Three posts carry a steering motor's plate above a base plate and fix its place, so that a pinion and a gear ring mesh properly. Design the post.

- Distance between the plates' faces: 40 mm.
- Each plate has a 12 mm H7 seat, 6 mm deep, on the post's axis.
- An M8 screw from above runs through the post into the base plate and clamps all three pieces.
- Side force on one post: up to 1.5 kN, in either direction.
- The pinion's teeth come within 34 mm of the post's axis.
- Indoor use, with grease about.
- 900 a year.

The screw only clamps; the post must locate. So it has a spigot at each end, 11.98 mm in diameter for the 12 mm H7 seats, and two shoulders exactly 40 mm apart. The spigots are 5 mm long in 6 mm seats, which leaves the shoulders to carry the clamping force. Small chamfers lead them in.

The body is 20 mm thick, which gives a 4 mm wide shoulder all round. Held at both ends, it bends with 1.5 kN × 20 mm = 30 N m. With its 8.5 mm bore it has 760 mm³, so the stress is 39 MPa, and the pinion is still well clear.

Everything is round about one axis, so it is turned from C45 bar and blackened.

CAD program (FreeCAD, mm):

```python
"""Steering spacer."""

import FreeCAD as App
import Part
from FreeCAD import Vector

STEER_SPACER = 40
POST_D = 20
POST_BORE = 8.5
POST_SEAT = 12
POST_SEAT_L = 6


def turned(profile):
    """Revolves corners (diameter, z) about z."""
    points = [Vector(d / 2, 0, z) for d, z in profile]
    face = Part.Face(Part.makePolygon(points + points[:1]))
    return face.revolve(Vector(0, 0, 0), Vector(0, 0, 1), 360)


POST_END = [(POST_BORE, 1 - POST_SEAT_L), (POST_SEAT - 1, 1 - POST_SEAT_L), (POST_SEAT - 0.02, 1.5 - POST_SEAT_L), (POST_SEAT - 0.02, 0), (POST_D, 0)]
POST = [*POST_END, *[(d, STEER_SPACER - z) for d, z in reversed(POST_END)]]

post = turned(POST)

result = post
Part.show(result)
```
